- Half of the hinge piece that joins a lamp's light bar to its handle; the other half meets it at the seam.
- Datum: the pivot axis, the seam and the bar's length.
- The bar, 11 deep and 13 wide, starts 12 from the pivot, its centre line offset 14.75. A cross hole, 2.2 mm on this side, lies 17.5 along and 13.5 off the pivot. Grooves of 0.6 mm radius, 0.45 deep, run 2.1 to each side of it.
- The handle's slot is 9.3 wide on this side. Its bearing is 7.3 mm in bore and 10.8 outside, from 5.2 to 11 off the seam, and takes a 7 × 1 mm O-ring.
- A sprung pawl with a 1.5 mm nose radius must hold at least six angles over 180°.
- In line, the head stops on a floor 2.5 mm below the pivot.
- Four 0.8 mm wires pass through.
- 457 N sideways on the bearing; 100,000 a year.

The bearing load decides the material. At the middle of its land, 457 N acts 3.65 mm from the trunnion's root. A 7 mm trunnion with a 3 mm bore then sees about 51 MPa, so I take glass-filled nylon. The bore holds a steel pin shared with the other half, which lines up both trunnions and adds stiffness.

Two mould plates are enough, because trunnion, notches and screw hole all run square to the seam. Eight notches, 0.5 mm deep and 25.7° apart, lie on a rim of 7.5 mm radius. The rim is hollow, so the wires can make a slack turn round the pin and leave by a slit.

The body is cranked to the bar's offset, and its flat heel meets the stop. Two beads key into the bar's grooves against rocking. One flush screw passes through to the other half. The seam is relieved by half a degree toward the mouth, so the screw clamps the bar before the halves touch there.

The model, in FreeCAD:

```python
"""Near knuckle."""

import FreeCAD as App
import Part
from FreeCAD import Vector
from math import atan2, cos, degrees, hypot, radians, sin, sqrt, tan

DRAFT = 1
RIB_DRAFT = 0.6
PLAY = 0.1
CLEAR_D = 2.2
COUNTERBORE_D = 4.4
HUB_R = 7.5
HEEL = 2.5
NECK_R = 2
NOTCHES, NOTCH_PITCH, NOTCH_R, NOTCH_DEPTH = 8, 25.7, 1.6, 0.5  # the first notch lies just past shut
OPEN, OPEN_NOTCH = 127.5, 5
TRUNNION_D = 7
TRUNNION_END = 10.7
HUB_HALF = 5
BEARING_R = 5.4
HUB_PIN_D = 3
HUB_PIN_LONG = 18
COIL_ROOM_R = 5.7
COIL_ROOM_HALF = 3.2
SLIT_HALF = 1.2
SLIT_ENDS = (65, -68)
NECK_WAY = (0.6, 3)
DETENT_ANGLE = 40
BAR_X = 14.75
BAR_DEEP = 11
BAR_WIDE = 13
BAR_FROM = 12
BAR_BACK, BAR_FRONT = BAR_X - BAR_DEEP / 2, BAR_X + BAR_DEEP / 2
BED_X = 18.9
COB_WIDE = 6
LEADS_TOP = 21
FLUTE_PITCH, FLUTE_R, FLUTE_DEPTH = 2.1, 0.6, 0.45
FLUTE_Y = BAR_WIDE / 2 + FLUTE_R - FLUTE_DEPTH
CROSS_X = 13.5
ROOT_SCREW = 17.5
HEAD_SEAT = 7.4
SEAM_RELIEF = 0.5  # degrees: the seams gape toward the mouths, so that the screws always clamp the bar
CAP_DEEP = 15.5
CAP_HALF = 9
CAP_R = 1.8
ROOT_MOUTH = 27
CAP_BACK, CAP_FRONT = BAR_X - CAP_DEEP / 2, BAR_X + CAP_DEEP / 2
KNUCKLE = [(CAP_BACK, ROOT_MOUTH), (CAP_BACK, -HEEL), (18.3, -HEEL), (18.6, 1.4), (CAP_FRONT, 6.8), (CAP_FRONT, ROOT_MOUTH)]
KNUCKLE_ROOM = [(9.4, 13), (9.4, -0.7), (16.5, -0.7), (16.8, 2), (LEADS_TOP, 7.7), (LEADS_TOP, 13)]
KNUCKLE_TAPER = ((8, -CAP_HALF, 5.7), (-0.06, -1, -0.08))  # point, normal

NEAR = Vector(0, -1, 0)


def inset(points, distance):
    """Moves the sides of a counterclockwise polygon in, with sharp corners."""
    moved = []
    for i, (x, y) in enumerate(points):
        x0, y0 = points[i - 1]
        x1, y1 = points[(i + 1) % len(points)]
        a, b = hypot(x - x0, y - y0), hypot(x1 - x, y1 - y)
        ax, ay = (y0 - y) / a, (x - x0) / a
        bx, by = (y - y1) / b, (x1 - x) / b
        k = distance / (1 + ax * bx + ay * by)
        moved.append((x + k * (ax + bx), y + k * (ay + by)))
    return moved


def at_depth(points, depth):
    return [Vector(x, -depth, z) for x, z in points]


def flat(points):
    return Part.Face(Part.makePolygon(points + [points[0]]))


def closed(faces):
    skin = Part.makeCompound(faces)
    skin.sewShape()
    shell = skin.Shells[0]
    if shell.Volume < 0:
        shell.reverse()
    return Part.Solid(shell)


def prism(points, depth, angle=DRAFT):
    """A drafted polygon from the seam toward the near side; a positive angle leans its sides in."""
    low = at_depth(points, 0)
    high = at_depth(inset(points, depth * tan(radians(angle))), depth)
    sides = [flat([low[i - 1], low[i], high[i], high[i - 1]]) for i in range(len(low))]
    return closed([flat(low), flat(high)] + sides)


def post(at, d, start, end, angle=RIB_DRAFT):
    """A boss or hole of diameter d at start; a positive angle widens it toward end."""
    long = end - start
    base = Vector(at[0], -start, at[1])
    if angle:
        return Part.makeCone(d / 2, d / 2 + long * tan(radians(angle)), long, base, NEAR)
    return Part.makeCylinder(d / 2, long, base, NEAR)


def sector(at, r, lean, start, turn):
    """A part of a cone as deep as this knuckle half, from the angle start."""
    base = Vector(at[0], 0, at[1])
    # a cone toward -y starts at -z
    return Part.makeCone(r, r + lean, CAP_HALF, base, NEAR, turn).rotated(base, NEAR, start + 90)


def cone_face(solid):
    return [face for face in solid.Faces if isinstance(face.Surface, Part.Cone)][0]


def rectangle(x0, x1, y0, y1):
    return [(x0, y0), (x1, y0), (x1, y1), (x0, y1)]


def beyond(point, normal):
    """All that lies past a plane."""
    return Part.makeCylinder(60, 60, Vector(*point), Vector(*normal))


def knuckle_hub():
    """The hub, blended into the socket's back"""
    lean = CAP_HALF * tan(radians(DRAFT))
    front = CAP_BACK + 2.5
    x = CAP_BACK - NECK_R
    z = sqrt((HUB_R + NECK_R) ** 2 - x**2)  # the blend's centre is (x, z)
    meet = degrees(atan2(z, x))
    crown_end = 140  # in the first notch

    def polar(r, angle, centre=(0, 0)):
        return centre[0] + r * cos(radians(angle)), centre[1] + r * sin(radians(angle))

    rings, faces = [], []
    for depth, inward in ((0, 0), (CAP_HALF, lean)):
        upper = inset([(CAP_BACK, 0), (front, 0), (front, 14), (CAP_BACK, 8.5)], inward)[2:]
        r = HUB_R - inward
        ring = at_depth(
            [(0, 0), (front - inward, 0), *upper, (CAP_BACK + inward, z), polar(r, meet), polar(r, crown_end)], depth
        )
        blend_mid, crown_mid = at_depth(
            [polar(NECK_R + inward, (meet - 180) / 2, (x, z)), polar(r, (meet + crown_end) / 2)], depth
        )
        edges = [Part.LineSegment(ring[i], ring[i + 1]).toShape() for i in range(4)]
        edges += [
            Part.Arc(ring[4], blend_mid, ring[5]).toShape(),
            Part.Arc(ring[5], crown_mid, ring[6]).toShape(),
            Part.LineSegment(ring[6], ring[0]).toShape(),
        ]
        faces.append(Part.Face(Part.Wire(edges)))
        rings.append(ring)
    low, high = rings
    for i, j in ((0, 1), (1, 2), (2, 3), (3, 4), (6, 0)):
        faces.append(flat([low[i], low[j], high[j], high[i]]))
    faces.append(cone_face(sector((x, z), NECK_R, lean, meet - 180, 180 - meet)))
    faces.append(cone_face(sector((0, 0), HUB_R, -lean, meet, crown_end - meet)))

    return (
        closed(faces)
        .fuse(sector((0, 0), HUB_R, -lean, crown_end, 360 - crown_end))
        .fuse(prism(rectangle(0, front, -HEEL, 1), CAP_HALF))
    )


def knuckle_half():
    half = prism(KNUCKLE, CAP_HALF)
    upright = [e for e in half.Edges if e.BoundBox.YMax < -CAP_HALF + 0.01 and e.BoundBox.XLength < 0.01]
    half = half.makeFillet(CAP_R, upright)
    mouth = max(half.Faces, key=lambda face: face.CenterOfMass.z)
    half = half.makeFillet(0.8, [e for e in mouth.Edges if e.BoundBox.YMin < -0.01])
    half = half.fuse(knuckle_hub()).cut(beyond(*KNUCKLE_TAPER))
    for k in range(NOTCHES):
        turn, r = radians(OPEN + (k - OPEN_NOTCH) * NOTCH_PITCH - 180 - DETENT_ANGLE), HUB_R - NOTCH_DEPTH + NOTCH_R
        half = half.cut(post((r * cos(turn), r * sin(turn)), 2 * NOTCH_R, 0, CAP_HALF, DRAFT))
    # Pocket for the shell's bearing and the friction ring, round a trunnion; one steel pin lines up both trunnions
    half = half.cut(post((0, 0), 2 * BEARING_R + 0.6, HUB_HALF, CAP_HALF + 1, DRAFT))
    half = half.fuse(post((0, 0), TRUNNION_D, HUB_HALF, TRUNNION_END, -RIB_DRAFT))
    half = half.cut(post((0, 0), HUB_PIN_D, 0, HUB_PIN_LONG / 2 + PLAY, 0))
    half = half.cut(
        prism(rectangle(BAR_BACK - 0.2, BAR_FRONT + 0.2, BAR_FROM - 0.5, ROOT_MOUTH + 1), BAR_WIDE / 2, RIB_DRAFT)
    )
    # The wires' way from the bar through the neck and the hub
    half = half.cut(prism(KNUCKLE_ROOM, 6.3))
    half = half.cut(prism(rectangle(BED_X, LEADS_TOP, BAR_FROM, BAR_FROM + 8), COB_WIDE / 2))
    half = half.cut(prism(rectangle(0, 11, *NECK_WAY), COIL_ROOM_HALF))
    coil_room = post((0, 0), 2 * COIL_ROOM_R, 0, COIL_ROOM_HALF, -DRAFT)
    half = half.cut(coil_room.rotated(Vector(0, 0, 0), NEAR, 108))  # the cone's seam edge falls in the neck's way
    first, last = [(9 * cos(radians(turn)), 9 * sin(radians(turn))) for turn in SLIT_ENDS]
    half = half.cut(prism([(0, 0), first, (-9, 9), (-9, -9), last], SLIT_HALF, 20))
    # Two beads that the screw draws into the bar's outer flutes, so that it cannot rock
    for x in (CROSS_X - FLUTE_PITCH, CROSS_X + FLUTE_PITCH):
        half = half.fuse(
            Part.makeCylinder(FLUTE_R, ROOT_MOUTH - 0.5 - (BAR_FROM + 1.5), Vector(x, -FLUTE_Y, BAR_FROM + 1.5))
        )
    # The seam leaves the middle and gapes toward the mouth
    return half.cut(beyond((0, 0, BAR_FROM - 3), (0, 1, tan(radians(SEAM_RELIEF)))))


z = ROOT_SCREW

result = (
    knuckle_half()
    .cut(post((CROSS_X, z), CLEAR_D, 0, CAP_HALF, 0))
    .cut(post((CROSS_X, z), COUNTERBORE_D, HEAD_SEAT, CAP_HALF + 1, 5))
    .removeSplitter()
)
Part.show(result)
```
